The plastic cowl over a mower's knife drive needs a firm seat for its upper M8 screw, able to take 500 N when crop or a person presses on it. Measured forward from the machine's origin and up from the ground, a steel plate stands upright with its rear face at x 1083 and its top at z 418; it has two M8 threads, open to the rear, at z 403 and 9 mm each side of centre. The cowl's rubber pad rests at x 1165.5, z 491 on the centre line, and faces forward and up at 41.6° above level; the M8 × 20 screw arrives with 12 mm left for its thread. Over the plate the cowl's inside lies above z 570, and a flywheel turns below z 400. Against the plate's rear face a round flange reaches up to z 383. Expect shake at 12.5 Hz and wet grass. Output is 300 a year.

The part starts behind the plate and must end under a seat ahead of it, so it climbs over the plate's top and comes down along the cowl. One bend of 138° in a flat bar does this, with no weld to tire under the shake.

The bar is S355, 38.1 × 12.7 mm, zinc plated. The thickness gives the cowl's screw a full 12 mm of thread with no loose nut inside the cowl. Pressed with 500 N, the bend sees about 500 × 0.086 = 43 Nm, and with a section modulus of 1,024 mm³ that is 42 MPa by the sum for a straight bar. So tight a bend crowds the stress on its inside, to about 51 MPa, still far below the steel's yield of 355 MPa.

The bend has a 25 mm radius on its centre line, about 1.5 thicknesses inside. Its top reaches z 547, under the cowl. The outer face stretches by 6.35 / 25 = 25%, more than the 22% that S355 is sure to give cold, so the bar is bent hot, at about 900 °C, and plated afterwards. The bar ends 20 mm beyond the screw, well above the flywheel. Two 9 mm holes at the foot take the M8 screws from behind and leave a little play to line up the seat.

The model, in OpenSCAD:

```openscad
// Cowl stay.

$fn = 96;

HEAVY = 12.7;
CLEAR_8 = 9;
SIDES = [-1, 1];  // right, left
HEAD_X = 1086;
REGISTER_DEPTH = 3;
HEAD_BACK = HEAD_X - REGISTER_DEPTH;
STAY_SCREWS = [for (s = SIDES) [s * 9, 403]];
STAY_LOW = 388;
STAY_W = 38.1;
STAY_R = 25;
COWL_WALL = 4;
COWL_PAD = 2;
COWL_SEATS = [[1170, 495], [1444, 186]];  // floors of the two screw recesses, which lie in one plane

// Directions and points of the centre line, as [x, z]
cowl_run = COWL_SEATS[1] - COWL_SEATS[0];
DOWN_COWL = cowl_run / norm(cowl_run);
COWL_NORMAL = [-DOWN_COWL[1], DOWN_COWL[0]];
STAY_ROOT = [HEAD_BACK - HEAVY / 2, STAY_LOW];
STAY_SEAT = COWL_SEATS[0] - COWL_NORMAL * (COWL_WALL + COWL_PAD);

// Straight, angle and end of the cowl stay's centre line
end = STAY_SEAT - COWL_NORMAL * HEAVY / 2 + DOWN_COWL * 20;
angle = acos(DOWN_COWL[1]);
run = (end - STAY_ROOT)[0] / DOWN_COWL[0];
setback = STAY_R * tan(angle / 2);
straight = (end - DOWN_COWL * run)[1] - STAY_LOW - setback;
bend_centre = STAY_ROOT + [STAY_R, straight];
bend_steps = 48;

function bend(r) = [
    for (i = [0 : bend_steps])
        let (a = 180 - angle * i / bend_steps)
        bend_centre + r * [cos(a), sin(a)]
];

function reversed(points) = [for (i = [len(points) - 1 : -1 : 0]) points[i]];

module stay_profile() {
    polygon(concat(
        [STAY_ROOT - [HEAVY / 2, 0]],
        bend(STAY_R + HEAVY / 2),
        [end + COWL_NORMAL * HEAVY / 2, end - COWL_NORMAL * HEAVY / 2],
        reversed(bend(STAY_R - HEAVY / 2)),
        [STAY_ROOT + [HEAVY / 2, 0]]
    ));
}

// Hole through a wall, square to it; tilt is the normal's angle from z towards x
module pierce(point, tilt, diameter, depth = 7) {
    translate(point)
        rotate([0, tilt, 0])
            cylinder(d = diameter, h = 2 * depth, center = true);
}

// carries the cowl's upper screw
module stay() {
    difference() {
        rotate([90, 0, 0])
            linear_extrude(height = STAY_W, center = true)
                stay_profile();
        for (p = STAY_SCREWS)
            pierce([STAY_ROOT[0], p[0], p[1]], 90, CLEAR_8);
        pierce([STAY_SEAT[0], 0, STAY_SEAT[1]], angle - 90, 8, HEAVY + 1);
    }
}

stay();
```
